Please design the start button of a robot vacuum cleaner. It passes a finger's push from the top of the robot down to a small switch on the main board.

All heights are from the board's upper face. The switch's plunger is 3.5 mm across and ends at 5.0 mm. It moves 0.3 mm and needs 1.6 N. Above it, the shell has an 18.4 mm hole from 15.4 to 19.4 mm. The glass top follows, with an 18.8 mm hole, up to 23.4 mm. The button should lie flush with the glass.

It goes in from below before the shell is closed, and must not fall out when the robot is turned over. Tolerances must never hold the switch down. A rough push can reach 50 N. We need 100,000 a year.

The button has to bridge 18.4 mm from plunger to glass, stay captive and leave the switch free.

I mould it in ABS as one hollow cap with a central stem. The cap is 18 mm across, which leaves 0.2 mm all round in the shell. Its top is 1.8 mm thick and its skirt about 1.5 mm; a solid plug of this size would sink as it cools.

The stem rests on the plunger. A solid one, 3.2 mm thick at its foot and tapered for the mould, would be 3.6 mm thick where it meets the top, twice the top's 1.8 mm, and would leave a sink mark in the middle of the visible face.

So the stem is a cross of two ribs, 5 mm wide and 1.0 mm thick at the top, 4.6 mm wide and 0.6 mm thick at the foot. On the 3.5 mm plunger they bear on 2 × 3.5 × 0.6 − 0.6² = 3.8 mm². A 50 N push gives 50/3.8 = 13 MPa, well below the 40 MPa or so at which ABS yields.

A flange 21.2 mm across and 1.2 mm thick keeps the button in the 18.4 mm hole. Its upper face is at 14.9 mm, 0.5 mm below the shell. That gap takes up the tolerances of board, shell and button, so the shell cannot press the switch.

The mould parts in the flange. The walls taper away from it in both directions, and the rim of the top is chamfered for the finger.

The model, in build123d:

```python
"""Start button. It rests on the switch, with 0.5 of room over its flange, so that no tolerance can hold the switch down.

Heights count from the floor under the robot: the board's upper face is at z = 51.6. The rim of the shell's hole reaches 0.5 below FRONT_CEILING.
"""

from build123d import *

HEIGHT = 75
SHELL_WALL = 2.6
PLATE_T = 4
CEILING = HEIGHT - PLATE_T - SHELL_WALL
FRONT_CEILING = CEILING - 0.9
BUTTON_D = 18
RIB_FOOT, RIB_ROOT = (4.6, 0.6), (5, 1.0)  # width and thickness of the stem's ribs, on the switch and under the top
BOARD_Z, BOARD_T, TACT_H = 50, 1.6, 5
BOARD_TOP = BOARD_Z + BOARD_T


def contour(*points):
    """A closed outline of lines and arcs: a point in a list of its own is the middle of an arc."""
    runs = [run for run in zip(points, [*points[1:], points[0]], [*points[2:], *points[:2]]) if not isinstance(run[0], list)]
    with BuildSketch() as sketch:
        make_face([Edge.make_three_point_arc(a, b[0], c) if isinstance(b, list) else Edge.make_line(a, b) for a, b, c in runs])
    return sketch.face()


def turned(*profile, at=(0, 0), arc=(0, 360)):
    """A profile of (radius, z) revolved about an upright axis."""
    face = contour(*profile).moved(Plane.XZ.location)
    return Solid.revolve(face, arc[1] - arc[0], Axis.Z).moved(Location((*at, 0), arc[0]))


def rib(low, high, angle):
    """A tapered rib across the upright axis; each end is (width, thickness, z)."""
    ends = [contour((-w / 2, -t / 2), (w / 2, -t / 2), (w / 2, t / 2), (-w / 2, t / 2)).outer_wire().moved(Location((0, 0, z), angle)) for w, t, z in (low, high)]
    return Solid.make_loft(ends, ruled=True)


r, flange, foot = BUTTON_D / 2, FRONT_CEILING - 1, BOARD_TOP + TACT_H
with BuildPart() as button:
    add(turned((0, HEIGHT - 1.8), (r - 1.7, HEIGHT - 1.8), (r - 1.5, flange - 1.2), (r + 1.6, flange - 1.2), (r + 1.6, flange), (r, flange), (r - 0.1, HEIGHT - 0.4), (r - 0.5, HEIGHT), (0, HEIGHT)))
    add([rib((*RIB_FOOT, foot), (*RIB_ROOT, HEIGHT - 1.8), angle) for angle in (0, 90)])  # the stem, a cross so that the top doesn't sink

result = button.part
```
